A heavy instrument case has a folding, arched handle. This piece is its stiff core; a soft pad is moulded over the outside of the arch afterwards. Sizes are from the middle of the pivot line.

- Two mounts have flat faces at 76 mm to each side. Each has a 6.3 mm bore through a 2.5 mm wall, and 10 mm of free depth behind the face.
- Between core and each face sits a wave washer, 6.4 x 12 mm, 0.5 mm high when fitted.
- A DIN 6799 clip, size 4 and 0.7 mm thick, sits 2.8 mm behind each face and keeps the core from pulling out.
- The pivot line is 11.5 mm off the case wall. Folded, the handle leans 5 degrees outward and must clear the wall.
- A hand 85 mm wide must fit under the arch.
- Pull: 400 N at the crown.
- 1,000 a year.

At 400 N an arch whose ends could slide inward would see 200 x 77 = 15.4 N·m at its crown. The clips tie the ends, and as a pinned half-ring it sees about 0.18 x 400 x 68 = 4.9 N·m. So I give each peg a groove, 4 mm in diameter, for its clip, with 3 mm of peg beyond it.

The arch is a strap of 63 mm inside radius and 3.5 mm thick, 18 mm wide near the ends and 30 mm at the crown. A rib 3.5 mm thick runs along its outside, 8 mm high at the crown, where the pad will hide it. That section has a modulus of about 110 mm³, so the stress is 45 MPa, which glass-filled nylon can take.

The pegs are 6 mm thick, with 12 mm shoulders for the washers and gussets into the arch. Strap, rib and pegs all lie about one plane, so the core is moulded in one piece with a simple parting along the rib.

CAD program (OpenSCAD, mm):

```openscad
// Handle core.

$fn = 96;
ARCH_FN = 360;

// inside radius, its centre and ends from the pivot, thickness of the core
ARCH_R = 63;
ARCH_Y = 2;
ARCH_END = -7;
STRAP = 3.5;
GRIP_W = [18, 30];
RIB_T = 3.5;
RIB_H = [6, 8];  // at the ends and in the middle
SHOULDER_X = 75.5;
SHOULDER_D = 12;
PEG_D = 6;
PEG_L = 7;
WAVE = 0.5;
// DIN 6799 clip behind the mount's wall: it ties the arch's ends
CLIP_X = 2.8;
CLIP_T = 0.7;
GROOVE_D = 4;
MOUNT_X = SHOULDER_X + WAVE;
PLAY = 0.2;

back = ARCH_R + STRAP;
edge = GRIP_W[1] / 2 + 1;
top = ARCH_Y + back;

groove_end = MOUNT_X + CLIP_X + CLIP_T;
groove_start = groove_end - CLIP_T - PLAY / 2;
peg_end = SHOULDER_X + PEG_L;

module both_sides() {
    children();
    mirror([1, 0, 0]) children();
}

module core() {
    translate([0, ARCH_Y, 0])
        rotate([0, 0, -10])
            rotate_extrude(angle = 200, $fn = ARCH_FN)
                polygon([
                    [ARCH_R, 0], [ARCH_R + 0.5, -edge], [back - 0.3, -edge],
                    [back, 0], [back - 0.3, edge], [ARCH_R + 0.5, edge],
                ]);
}

module rib() {
    translate([0, ARCH_Y, 0])
        linear_extrude(RIB_T, center = true)
            difference() {
                scale([back + RIB_H[0], back + RIB_H[1]]) circle(r = 1, $fn = ARCH_FN);
                circle(r = back - 1, $fn = ARCH_FN);
            }
}

// gusset of the peg
module gusset() {
    linear_extrude(RIB_T, center = true)
        polygon([
            [back - 1, -SHOULDER_D / 3], [SHOULDER_X - 1, -SHOULDER_D / 3],
            [SHOULDER_X - 1, SHOULDER_D / 3], [back - 1, SHOULDER_D],
        ]);
}

module outline() {
    rotate([90, 0, 90])
        linear_extrude(2 * SHOULDER_X, center = true)
            polygon([
                [ARCH_END, 0], [ARCH_END + 0.5, -GRIP_W[0] / 2], [top, -GRIP_W[1] / 2],
                [top + 2 * RIB_H[1], 0], [top, GRIP_W[1] / 2], [ARCH_END + 0.5, GRIP_W[0] / 2],
            ]);
}

module peg() {
    rotate([0, 90, 0])
        rotate_extrude()
            polygon([
                [0, ARCH_R + 1], [PEG_D / 2, ARCH_R + 1],
                [PEG_D / 2, SHOULDER_X - 2], [SHOULDER_D / 2, SHOULDER_X - 2],
                [SHOULDER_D / 2, SHOULDER_X], [PEG_D / 2, SHOULDER_X],
                [PEG_D / 2, groove_start], [GROOVE_D / 2, groove_start],
                [GROOVE_D / 2, groove_end], [PEG_D / 2, groove_end],
                [PEG_D / 2, peg_end - 0.5], [PEG_D / 2 - 0.5, peg_end], [0, peg_end],
            ]);
}

union() {
    intersection() {
        union() {
            core();
            rib();
            both_sides() gusset();
        }
        outline();
    }
    both_sides() peg();
}
```
